The first gear of a servo's reduction sits on the motor shaft. Heights are from the motor's mounting face.

- Shaft: 1.5 mm, ending at 5.2, with a straight knurl 1.6 mm across from 3.5 to 5.05.
- Drives an acetal wheel of 48 teeth, module 0.3, 20°, profile shift −0.35, lying between 3.9 and 4.9, at 8.7 mm centre distance. The ratio is 4.8:1.
- 3.3 mN·m at stall, up to 15,000 rpm, greased, frequent reversals.
- The motor is fitted with this gear already on it, through a 4.6 mm hole.
- 200,000 a year.

4.8:1 against 48 teeth means 10 teeth. So few would be badly undercut, so the profile is shifted out by 0.35 modules, which also matches the wheel's shift at 8.7 mm. The tip circle comes to 3.8 mm and passes the 4.6 mm hole.

Tooth force is only 3.3 / 1.5 = 2.2 N. Free-cutting brass bears that easily, runs well on acetal and is quick to machine. The blank is turned, drilled and parted in one holding, which keeps the bore true to the outside, then hobbed.

The length is 1.7 mm for a 1.0 mm wheel: the surplus lets the wheel float and uses the whole knurl for grip. The bore is 1.5 mm, so the 1.6 mm knurl bites, and 0.48 mm of brass remains under the tooth roots. A 0.15 mm lead-in starts it on the shaft.

The model, in CadQuery:

```python
"""Motor pinion. z = 0 is its lower end, 3.5 mm above the motor's mounting face."""

from math import acos, asin, cos, pi, radians, sin, sqrt, tan
import cadquery as cq

MODULE, TEETH, SHIFT = 0.3, 10, 0.35
PRESSURE_ANGLE = 20
TOOTH_DEPTH = 2.25
ROOT_FILLET = 0.38
THINNING = 0.01
FINE_CHAMFER = 0.15
PINION_H = 1.7
PINION_BORE = 1.5


def tip_radius(module, teeth, shift):
    return module * (teeth / 2 + 1 + shift)


def toothed(module, teeth, shift, thinning=THINNING):
    """An involute spur gear's outline, with a tooth on +X and a fillet at each root."""
    angle, fillet_r = radians(PRESSURE_ANGLE), ROOT_FILLET * module
    base, tip = module * teeth / 2 * cos(angle), tip_radius(module, teeth, shift)
    root = tip - TOOTH_DEPTH * module

    def half_angle(r):
        roll = acos(min(base / r, 1))
        return (pi / 2 + 2 * shift * tan(angle) - thinning / module) / teeth + tan(angle) - angle - tan(roll) + roll

    # The fillet meets the flank at its foot, on the radial line under the base circle, and the root circle at its toe
    foot = sqrt(root * (root + 2 * fillet_r))
    spread = asin(fillet_r / (root + fillet_r))
    corners = [(root, half_angle(foot) + spread), *((r, half_angle(r)) for r in (foot, base, (base + tip) / 2, tip))]

    outline, pitch = cq.Workplane("XY"), 2 * pi / teeth
    for k in range(teeth):
        rising, falling = (
            [(r * cos(k * pitch + side * turn), r * sin(k * pitch + side * turn)) for r, turn in corners]
            for side in (-1, 1)
        )
        toe, heel, start, middle, end = rising
        outline = outline.lineTo(*toe) if k else outline.moveTo(*toe)
        outline = outline.radiusArc(heel, fillet_r).lineTo(*start).threePointArc(middle, end)
        toe, heel, start, middle, end = falling
        outline = outline.lineTo(*end).threePointArc(middle, start).lineTo(*heel).radiusArc(toe, fillet_r)
    return outline.close()


# A through bore with a lead-in at the lower end
result = (
    toothed(MODULE, TEETH, SHIFT)
    .extrude(PINION_H)
    .faces("<Z")
    .workplane(origin=(0, 0, 0))
    .cskHole(PINION_BORE, PINION_BORE + 2 * FINE_CHAMFER, 90)
)
```
